- Carries four circuit boards in a sealed plastic box on a pond boat. Five a year.
- Datum: centre of the box's underside, x across, y along.
- The box offers six floor bosses, tops at z 9, at x -45, 0 and 45, y ±78, with pilots 7 mm deep for 2.9 mm tapping screws.
- Corner pillars fill everything beyond x ±58 where y is beyond ±85.
- Boards are 1.6 mm thick with 3.2 mm holes:
  - controller: x -40 and 50, y -52 and 8
  - receiver: x -36 and -6, y -97 and -67
  - two probe interfaces: x -52.5 and -27.5, and x -16.5 and 8.5; both y 33.5 and 68.5
- Solder tails need 4 mm below each board.
- The air can reach 60 °C. The boards weigh about 0.1 kg and must stay insulated from each other.

Twenty-two screw points at irregular places, five times a year, suit one nylon powder print. PA12 insulates and stands 60 °C, and inside a closed box it needs no paint.

The base is a 2 mm plate resting on the box's bosses. It spans x -57 to 55 and y -102 to 84, so it passes between the corner pillars. Four windows with rounded corners take out material where no boss stands.

At the six floor points the plate thickens to 3.5 mm under the screw heads. A 9.5 mm screw then reaches 6 mm into the box.

Sixteen bosses, 7 mm across, carry the boards at z 18. They are 9 mm tall including the plate, because a 9.5 mm screw through a 1.6 mm board needs 7.9 mm. This leaves 7 mm below the boards for solder tails. All screws are alike, so none can go in the wrong place.

CAD program (FreeCAD, mm):

```python
"""Control chassis."""

import FreeCAD as App
import Part
from FreeCAD import Vector

TAP_CLEAR = 3.2
TAP_PILOT = 2.3
TAP_GRIP = 3.5
FLOOR_BOSS_PITCH = (45, 156)
FLOOR_BOSS_H = 9
CHASSIS_T = 2
CHASSIS_CORNER = 4
CONTROL_CHASSIS = [((-57, 55), (-102, 84)), ((-33, 43), (-45, 1)), ((-48, 4), (14, 27)), ((16, 47), (16, 70)), ((8, 37), (-95, -60))]
BOARD_Z = 18
BOARD_BOSS_D = 7
CONTROLLER_HOLES = (90, 60)
CONTROLLER_AT = (5, -22)
INTERFACE_HOLES = (25, 35)
INTERFACE_X = (-40, -4)
INTERFACE_Y = 51
RECEIVER_HOLES = (30, 30)
RECEIVER_AT = (-21, -82)


def rod(d, z0, z1, points):
    """A cylinder from z0 to z1 at each point."""
    return [Part.makeCylinder(d / 2, z1 - z0, Vector(x, y, z0)) for x, y in points]


def both(size):
    return (-size / 2, size / 2)


def grid(size, at=(0, 0)):
    """The four corners of a hole pattern."""
    return [(at[0] + x, at[1] + y) for x in both(size[0]) for y in both(size[1])]


def rounded_plate(x, y):
    """A chassis-thick plate over the x and y ranges, with rounded corners."""
    box = Part.makeBox(x[1] - x[0], y[1] - y[0], CHASSIS_T, Vector(x[0], y[0], FLOOR_BOSS_H))
    corners = [e for e in box.Edges if e.BoundBox.ZLength > CHASSIS_T / 2]
    return box.makeFillet(CHASSIS_CORNER, corners)


FLOOR_BOSSES = [(k * FLOOR_BOSS_PITCH[0], y) for k in (-1, 0, 1) for y in both(FLOOR_BOSS_PITCH[1])]
CONTROL_BOSSES = [*grid(CONTROLLER_HOLES, CONTROLLER_AT), *grid(RECEIVER_HOLES, RECEIVER_AT), *[p for x in INTERFACE_X for p in grid(INTERFACE_HOLES, (x, INTERFACE_Y))]]

outline, *windows = [rounded_plate(x, y) for x, y in CONTROL_CHASSIS]
part = outline.cut(windows)

floor_top = FLOOR_BOSS_H + TAP_GRIP
bosses = rod(BOARD_BOSS_D, FLOOR_BOSS_H, floor_top, FLOOR_BOSSES)
bosses += rod(BOARD_BOSS_D, FLOOR_BOSS_H, BOARD_Z, CONTROL_BOSSES)
part = part.multiFuse(bosses).removeSplitter()

holes = rod(TAP_CLEAR, FLOOR_BOSS_H, floor_top, FLOOR_BOSSES)
holes += rod(TAP_PILOT, FLOOR_BOSS_H, BOARD_Z, CONTROL_BOSSES)
result = part.cut(holes).removeSplitter()

Part.show(result)
```
